Under a mower deck, a V-belt runs from the engine's pulley to a generator's, right above the blades. Cuttings must be kept off it. Design the guard; 400 a year.

Datum: the crankshaft axis, x toward the generator, and heights down from the deck's underside. The 130 mm engine pulley is at x = 0. The 76 mm generator pulley is at x = 230 and moves up to 21 mm further out; its bolt ends 38 mm down. A clutch of 140 mm diameter hangs below the engine pulley and passes through the guard. Two deck ribs, 40 mm deep and 5 mm thick, run lengthwise with their inner faces at y = ±107. The rotor's nuts sweep round 73 mm down.

The deck has 6.6 mm holes at x = 10, 182 and 290, y = ±140, and bolts go in from above. The worst load is a filling of wet grass, about 4 kg.

With so little load, this is a pan of 1.9 mm DC01 sheet, laser-cut and folded. It is 44 mm deep: the floor clears the ribs by 2 mm and the generator's bolt by about 4, and stays 29 mm above the rotor's nuts.

The side walls stand at y = ±122, outside the ribs, with 30 mm feet against the deck. The pan runs from x = -100 to 312, past the generator pulley at its furthest. Flaps 210 mm wide close the ends and fit between the ribs. Narrow openings remain at the four corners and along the flaps' upper edges, where dust and fine clippings can enter.

A 146 mm hole leaves 3 mm round the clutch. Six clinch nuts in the feet take the bolts from above, so nobody has to hold a nut under the deck. Their holes are masked for coating.

The model, in FreeCAD:

```python
"""Belt guard."""

from math import sin, tan
import FreeCAD as App
import Part
from FreeCAD import Vector

SIDES = (-1, 1)
GA14 = 1.9
BEND_R = {GA14: 2}
CLINCH = {6: (8.7, 11, 4)}
RIB_YS = (107, 343)
COVER_X0 = 160
COVER_X1 = 312
COVER_HALF = 122
COVER_FOOT = 30
FLAP_GAP = 4.5
GUARD_X0, GUARD_H, GUARD_HOLE, GUARD_FLAP_HALF = -100, 44, 146, RIB_YS[0] - 2
COVER_BOLTS = [(x, j * (COVER_HALF + 18)) for x in (COVER_X0 + 22, COVER_X1 - 22) for j in SIDES]
GUARD_BOLTS = [(10, y) for _, y in COVER_BOLTS[:2]]


def outline(points):
    """A face in XY through (x, y) or (x, y, corner radius)."""
    corners = []
    for k, p in enumerate(points):
        a, b, c = (Vector(q[0], q[1], 0) for q in (points[k - 1], p, points[(k + 1) % len(points)]))
        if len(p) < 3:
            corners.append([b])
            continue
        u, v = (a - b).normalize(), (c - b).normalize()
        half = u.getAngle(v) / 2
        corners.append([b + u * (p[2] / tan(half)), b + (u + v).normalize() * (p[2] / sin(half) - p[2]), b + v * (p[2] / tan(half))])
    edges = []
    for here, after in zip(corners, corners[1:] + corners[:1]):
        if len(here) == 3:
            edges.append(Part.Arc(*here).toShape())
        if (after[0] - here[-1]).Length > 1e-6:
            edges.append(Part.LineSegment(here[-1], after[0]).toShape())
    return Part.Face(Part.Wire(edges))


def folded(points, t):
    """The section of sheet t thick that lies to the left of a line of corner points, with its bend radii."""
    line = [Vector(x, y, 0) for x, y in points]
    ways = [(b - a).normalize() for a, b in zip(line, line[1:])]
    near, far, r = [], [], BEND_R[t]
    for k, p in enumerate(line):
        u, v = ways[max(k - 1, 0)], ways[min(k, len(ways) - 1)]
        q = p + Vector(-u.y - v.y, u.x + v.x, 0) * (t / (1 + u.dot(v)))
        turn = u.cross(v).z
        radii = [(), ()] if abs(turn) < 1e-9 else [(r + t,), (r,)][:: 1 if turn > 0 else -1]
        near.append((p.x, p.y, *radii[0]))
        far.append((q.x, q.y, *radii[1]))
    return outline(near + far[::-1])


def hat(half, height, foot, t):
    """The section of a cover that stands on y = 0 on two feet."""
    return folded([(half + foot, t), (half, t), (half, height), (-half, height), (-half, t), (-half - foot, t)], t)


def end_flap(x, way, height, half):
    """The flap that shuts the front (-1) or rear (1) end of a cover, half wide to each side."""
    line = [(x + way * FLAP_GAP, 4), (x + way * FLAP_GAP, height), (x, height)]
    section = folded(line[::way], GA14)
    section.Placement = App.Placement(Vector(0, half, 0), App.Rotation(Vector(1, 0, 0), 90))
    return section.extrude(Vector(0, -2 * half, 0))


section = hat(COVER_HALF, GUARD_H, COVER_FOOT, GA14)
# section x runs along Y and section y along Z
section.Placement = App.Placement(Vector(GUARD_X0, 0, 0), App.Rotation(Vector(1, 1, 1), 120))
guard = section.extrude(Vector(COVER_X1 - GUARD_X0, 0, 0))
flaps = [end_flap(x, way, GUARD_H, GUARD_FLAP_HALF) for x, way in zip((GUARD_X0, COVER_X1), SIDES)]
guard = guard.fuse(flaps).removeSplitter()

holes = [Part.makeCylinder(GUARD_HOLE / 2, 3 * GUARD_H, Vector(0, 0, -1.5 * GUARD_H))]
for x, y in COVER_BOLTS + GUARD_BOLTS:
    holes.append(Part.makeCylinder(CLINCH[6][0] / 2, 10, Vector(x, y, -5)))
guard = guard.cut(holes)

result = guard
Part.show(result)
```
